- Closes the underside of a toy robot's hollow foot and lets a walking strip reach the table.
- Datum: the foot's centre. The foot's rim is 19.2 × 36 mm outside, with 3 mm corners and a 0.22 mm wall, and stands on this piece.
- Four tabs, 3.5 mm wide, come down from the rim's long sides at 11.5 mm fore and aft of centre. They are folded inward underneath, and the toy stands on them.
- The strip is 1 mm thick, in a plane 1.3 mm toward the toy's middle. Its fork is 14 mm long and swings 3.9 mm each way. It can stray 0.3 mm sideways and must never touch.
- Load: the toy's weight, 0.73 N. Dry table.
- Make 4,000 a year.

A flat plate does everything asked here, so it is a laser blank of 0.22 mm DC01, brushed and painted, with no bends and no tool.

The outline is 19.6 × 36.4 mm, 0.2 mm proud of the rim all round, so the rim lands on metal everywhere but at the tabs. Four notches, each 3.8 mm long, are open to the edge and let the 3.5 mm tabs pass.

The window is what matters. The fork reaches 7 + 3.9 = 10.9 mm from the middle; a length of 25 mm leaves 1.6 mm at each end. It is 4.5 mm wide round a 1 mm strip, 1.75 mm a side, of which the strip can use 0.3. The pins therefore can't come down on the plate. The window is set 1.3 mm off centre with the strip, and 6.2 mm of plate remains on its narrow side. The cut outer edge is bare but for paint, and has to be checked by hand. It stands 0.2 mm out where a child can touch it, and the laser leaves a burr that a check by hand doesn't take off. So the blank is brushed on both faces before painting, until its edges are rounded by about 0.05 mm. That leaves 0.12 mm of the edge's 0.22 mm straight, and the outline, notches and window keep their size. Painted samples still have to pass the sharp-edge test of EN 71-1.

CAD program (FreeCAD, mm):

```python
"""Sole. One wide window lets the walking pins through, however the strip strays. x runs outward from the toy's middle, so the foot's centre is at x = 13.3"""

import FreeCAD as App
import Part
from FreeCAD import Vector

TIN = 0.22
SLOT_PLAY = 0.3
FOOT_X = 13.3
FOOT_W = 19.2
FOOT_L = 36
FOOT_CORNER = 3
SOLE_PROUD, FOOT_TAB, FOOT_TAB_Y = 0.2, 3.5, 11.5
STRIP_X = 12
SOLE_SLOT = 4.5
SOLE_SLOT_L = 25


def plate(x, y, width, length):
    """A sheet of tin centred on x, y"""
    return Part.makeBox(width, length, TIN, Vector(x - width / 2, y - length / 2, 0))


def rounded_plate(x, y, width, length, radius):
    """The same with rounded corners"""
    sheet = plate(x, y, width, length)
    corners = [e for e in sheet.Edges if abs(e.CenterOfMass.z - TIN / 2) < 1e-6]
    return sheet.makeFillet(radius, corners)


# drawn with square edges; brushing before painting rounds them by about 0.05
sole = rounded_plate(FOOT_X, 0, FOOT_W + 2 * SOLE_PROUD, FOOT_L + 2 * SOLE_PROUD, FOOT_CORNER + SOLE_PROUD)
for x in (FOOT_X - FOOT_W / 2, FOOT_X + FOOT_W / 2):
    for y in (-FOOT_TAB_Y, FOOT_TAB_Y):
        sole = sole.cut(plate(x, y, 3 * TIN, FOOT_TAB + SLOT_PLAY))
sole = sole.cut(rounded_plate(STRIP_X, 0, SOLE_SLOT, SOLE_SLOT_L, 0.8))

result = sole
Part.show(result)
```
